A spraying drone's battery slides in from the tail by hand, often with wet gloves, and this part guides and carries its left side. Take the tray rim's top face at the machine's centre as datum, x forward, y left. The pack is 226 × 156 × 90 mm and 4.9 kg; its underside is centred at (−7, 0, 10.5), nose 10° down, and it must stop there within 2 mm. The part stands on the tray's rim, y 89 to 103, over M4 threads in the frame at (−45, 95) and (55, 95), whose screw pull must not crush the thin plastic tray. Inside its rim the tray is hollow, at the top from x −64 to 114 and out to y = 87, with walls that lean in by 8°; its floor lies at height −2.5 at the tail, −3.5 at x = 25 and −16.5 from x = 95 forward. A handle post lies flat against it at y = 84, with M3 holes at x 5, height 18.5 and x 33, height 15.5, and lifts with 120 N. A 5 g landing puts 120 N of pack on this side. Above 30 mm the cover leaves room to y = 91. It gets wet; 300 a year.

One moulding in PA6-GF30 combines wall, ledge, stop and foot, which at this volume saves several brackets and their screws. The wall's inner face is at y = 80, 2 mm from the pack, and it is 4 mm thick, so its back meets the handle post at 84. The ledge reaches in to y = 66, is 3.5 mm thick and slopes at 10°, so the pack's own weight helps it toward the stop. With 120 N at its edge, 14 mm out, over 170 mm of length, it sees about 5 MPa.

At the tail the wall flares out by 6 mm and the ledge dips into a ramp, so the pack finds its way in without aiming. The foot is 4 mm thick, with three ribs up to the wall. Its holes are 6.5 mm, wide enough for steel sleeves that take the screws' pull past foot and tray. A 9 mm washer under each screw's head must hold the foot down when the handle lifts, as the bare 7 mm head would overlap the hole's edge by only 0.25 mm. Two 4 mm holes in the wall take inserts for the post. Faces along the pull have 0.6° of draft.

The model, in FreeCAD:

```python
"""Battery guide left."""

import math
import FreeCAD as App
import Part
from FreeCAD import Vector

RIB_DRAFT = 0.6
LEAN = math.tan(math.radians(RIB_DRAFT))
ARM_Z = 484
PLATE_T, BAY_H = 2, 38
BAY_ROOF = ARM_Z + BAY_H / 2
DECK_Z = BAY_ROOF + PLATE_T
HATCH = (-66, 116, 89)
TRAY_T = 1.5
SEAL_GAP = 2
TRAY_Z = DECK_Z + SEAL_GAP + TRAY_T  # the top of its flange
SPACERS = [(x, y) for y in (-95, 95) for x in (-45, 55)]
BATTERY, BATTERY_AT, BATTERY_TILT = (226, 156, 90), (-7, 0, 519), 10
BATTERY_PLAY = 2
GUIDE_IN = BATTERY[1] / 2 + BATTERY_PLAY
GUIDE_LEDGE, GUIDE_OUT, GUIDE_TOE, GUIDE_H, GUIDE_LEDGE_T, GUIDE_FOOT_T = 66, GUIDE_IN + 4, 103, 24, 3.5, 4
GUIDE_REAR, FLARE, FLARE_L = -56, 6, 11
GUIDE_HOLE_D = 6.5
POST_FOOT_SCREWS = [(5, 527), (33, 524)]


def outline(points):
    """Closed wire through 3D points."""
    return Part.makePolygon([*points, points[0]])


def panel(u0, u1, v0, v1):
    return [(u0, v0), (u1, v0), (u1, v1), (u0, v1)]


def inset(points, distance):
    """Moves the sides of a counterclockwise polygon inward, keeping its corners sharp."""
    moved = []
    for i, (x, z) in enumerate(points):
        before, after = points[i - 1], points[(i + 1) % len(points)]
        a = Vector(before[1] - z, x - before[0], 0).normalize()
        b = Vector(z - after[1], after[0] - x, 0).normalize()
        shift = (a + b) * (distance / (1 + a.dot(b)))
        moved.append((x + shift.x, z + shift.y))
    return moved


def drawn_out(points, y, lean=LEAN):
    """Extrudes a counterclockwise side view from the parting plane to y, with a mould's draft."""
    end = inset(points, abs(y - GUIDE_IN) * lean)
    return Part.makeLoft([outline([Vector(x, GUIDE_IN, z) for x, z in points]),
                          outline([Vector(x, y, z) for x, z in end])], True, True)


def beside_battery(x, z):
    """A point of the battery's side view in the frame's, its height counted from the tray."""
    tilt = App.Rotation(Vector(0, 1, 0), BATTERY_TILT)
    point = tilt.multVec(Vector(x, 0, z)) + Vector(*BATTERY_AT)
    return point.x, point.z - TRAY_Z


GUIDE_STOP = BATTERY[0] / 2 + BATTERY_PLAY
GUIDE_FRONT, GUIDE_HIGH = beside_battery(GUIDE_STOP + GUIDE_LEDGE_T + 1, GUIDE_H + 1)
GUIDE_TAIL = beside_battery(GUIDE_REAR, 0)[0]


def guide_face(depth):
    """Plan of the wall's inner face with its flared mouth, and of the depth behind it, as a tall block."""
    face = [(GUIDE_TAIL - 4 * FLARE_L, GUIDE_IN + 4 * FLARE), (GUIDE_TAIL, GUIDE_IN), (GUIDE_FRONT + 40, GUIDE_IN)]
    plan = [*face, *((x, y + depth) for x, y in face[::-1])]
    return Part.Face(outline([Vector(x, y, -80) for x, y in plan])).extrude(Vector(0, 0, 160))


def guide_moulding():
    """The battery finds its flared mouth and ramp, and slides down its ledge to the stop at the front."""
    at = beside_battery
    stop, wall = GUIDE_STOP + GUIDE_LEDGE_T, GUIDE_OUT - GUIDE_IN
    mouth, ramp = GUIDE_TAIL - FLARE_L, GUIDE_REAR - FLARE_L + 2.5
    side = [(mouth, 4), (GUIDE_TAIL + 4, -1), (24, -1), at(stop + 1, -GUIDE_LEDGE_T - 1.5), at(stop + 1, 13), (GUIDE_FRONT, 5), (GUIDE_FRONT, GUIDE_HIGH),
            at(GUIDE_REAR, GUIDE_H + 1), (mouth, at(GUIDE_REAR, GUIDE_H - 6)[1])]
    slope = [at(GUIDE_REAR + 2, 0), at(ramp, -FLARE), at(ramp, -FLARE - GUIDE_LEDGE_T), at(GUIDE_REAR + 2, -GUIDE_LEDGE_T)]

    guide = drawn_out(side, GUIDE_OUT + FLARE).common(guide_face(wall))
    ledge = drawn_out([*slope, at(stop, -GUIDE_LEDGE_T), at(stop, GUIDE_H), at(GUIDE_STOP, GUIDE_H), at(GUIDE_STOP, 0)], GUIDE_LEDGE)
    gusset = drawn_out(slope, GUIDE_IN + FLARE, -LEAN).common(guide_face(-FLARE))
    foot = drawn_out(panel(GUIDE_REAR, 70, (GUIDE_IN - HATCH[2]) * LEAN, GUIDE_FOOT_T + 12 * LEAN), GUIDE_TOE)
    ribs = [drawn_out(panel(x, x + 3, 1, 19), GUIDE_TOE - 3) for x in (-30, -14, 64)]
    for piece in (ledge, gusset, foot, *ribs):
        guide = guide.fuse(piece).removeSplitter()

    bevel = outline([Vector(GUIDE_REAR, GUIDE_OUT + 1, 20), Vector(GUIDE_REAR, GUIDE_TOE, GUIDE_FOOT_T + 0.5), Vector(GUIDE_REAR, GUIDE_TOE, 20)])
    guide = guide.cut(Part.Face(bevel).extrude(Vector(130, 0, 0)))
    for x, z in POST_FOOT_SCREWS:
        guide = guide.cut(Part.makeCylinder(2, wall, Vector(x, GUIDE_IN, z - TRAY_Z), Vector(0, 1, 0)))
    return guide


guide = guide_moulding()
for x, y in SPACERS[2:]:
    guide = guide.cut(Part.makeCylinder(GUIDE_HOLE_D / 2, GUIDE_FOOT_T + 2, Vector(x, y, -1)))

result = guide.removeSplitter()
Part.show(result)
```
